This part closes the belt room on a robot's forearm, on the left and on the right alike, so 600 are needed a year. Its seat, measured from the wrist's bending axis, is flat, with sides at ±54 mm running back 385 mm to corners of radius 35 and a round end of radius 54 in front; five M4 threads lie 47.5 mm in front of the axis and at ±47.5 mm, 122 and 338 mm behind it. Pulleys and belt stand up to 20 mm out from the seat, paint mist must stay out, and the cover must take knocks and come off with a hex key when a belt is changed.

A shallow, rounded shell with solid screw bosses suits sand casting in A356. At 600 a year a pattern and a core box cost far less than a die. The outline is the same above and below its centre line, so one pattern serves both sides.

The shell is 27 mm deep outside and 22 mm inside, which clears the pulleys by at least 2 mm. Walls are 4 mm, but only 2.2 mm is left between the inner end of each screw notch and the belt room. The outside carries a panel sunk by 1 mm, and the inner roof is lowered to keep 4 mm there too. The sides lean in from the rim, so the pattern draws from the sand.

The rim is faced flat for a gasket. The screws bear 9 mm above it in milled notches 8 mm wide, which take a 7 mm M4 head and leave the key a straight way in.

The model, in CadQuery:

```python
"""Side cover."""

import cadquery as cq

FOREARM_L = 670
CLEARANCE = {3: 3.4, 4: 4.5, 5: 5.5, 6: 6.6, 8: 9, 10: 11, 12: 13.5, 16: 18}
STOCK = 3  # on cast faces that are machined
BODY_X = 285
BODY_H = 54
BODY_CORNER = 35
COVER_WALL, COVER_SCREW_X, COVER_SCREW_R, COVER_SEAT, COVER_NOTCH = 4, (332, 548), 47.5, 9, 8
COVER = [(0, 0, 0), (10, 0.8, 5), (19, 3.5, 18), (24.5, 8, 34), (27, 15, 52)]  # height, and how far the outline draws in all round and at the tail
PANEL, PANEL_DEPTH = (400, 690, 30), 1


def pad(plane, w, h, r, height, draft=0.0, offset=0.0):
    """A rounded block that rises from the plane."""
    outline = cq.Sketch().rect(w, h).vertices().fillet(r)
    return cq.Workplane(plane).workplane(offset=offset).placeSketch(outline).extrude(height, taper=draft)


COVER_HOLES = [(FOREARM_L + COVER_SCREW_R, 0), *((x, way * COVER_SCREW_R) for x in COVER_SCREW_X for way in (1, -1))]


def side_outline(z, inset=0.0, tail=0.0):
    """The outline of the seat at height z, drawn in by inset and tail; its front is round about the wrist's bending axis, at x = 670."""
    half = BODY_H - inset
    outline = (
        cq.Workplane("XY", origin=(0, 0, z))
        .moveTo(FOREARM_L, half)
        .lineTo(BODY_X + tail, half)
        .lineTo(BODY_X + tail, -half)
        .lineTo(FOREARM_L, -half)
        .threePointArc((FOREARM_L + half, 0), (FOREARM_L, half))
        .close()
    )
    return outline.val().fillet2D(BODY_CORNER - inset / 2, outline.vertices("<X").vals())


def cover_outside():
    """The outside of the cover, with its rim on z = 0, its roof toward +z and the wrist's bending axis at x = 670, y = 0."""
    cover = cq.Workplane(obj=cq.Solid.makeLoft([side_outline(*section) for section in COVER]))
    above = cq.Plane(((PANEL[0] + PANEL[1]) / 2, 0, COVER[-1][0] + 1), (1, 0, 0), (0, 0, -1))
    return cover.cut(pad(above, PANEL[1] - PANEL[0], 2 * PANEL[2], PANEL[2] - 6, 1 + PANEL_DEPTH, 45))


COVER_BOSSES = [
    cq.Plane((x, y * (1 + 4 / COVER_SCREW_R), 0), (0, 1, 0), (0, 0, 1)) if y
    else cq.Plane((x + 4, 0, 0), (1, 0, 0), (0, 0, 1))
    for x, y in COVER_HOLES
]


def cover_room():
    top = COVER[-1][0] - COVER_WALL - PANEL_DEPTH
    sections = [(-STOCK - 1, 4, 4), (9, 5, 11), (17, 7.5, 26), (top, 12, 48)]
    room = cq.Workplane(obj=cq.Solid.makeLoft([side_outline(*section) for section in sections], True))
    for boss in COVER_BOSSES:
        room = room.cut(pad(boss, 19, 13, 6, top + 10, -3, offset=-STOCK - 2))
    return room


piece = cover_outside().cut(cover_room())

# screw seats
for boss in COVER_BOSSES:
    piece = piece.cut(
        pad(boss, COVER_NOTCH + 8, COVER_NOTCH, COVER_NOTCH / 2 - 0.5, COVER[-1][0] - COVER_SEAT, offset=COVER_SEAT)
    )

# screws
screws = (
    cq.Workplane("XY", origin=(0, 0, -1))
    .pushPoints(COVER_HOLES)
    .circle(CLEARANCE[4] / 2)
    .extrude(COVER_SEAT + 2)
)

result = piece.cut(screws)
```
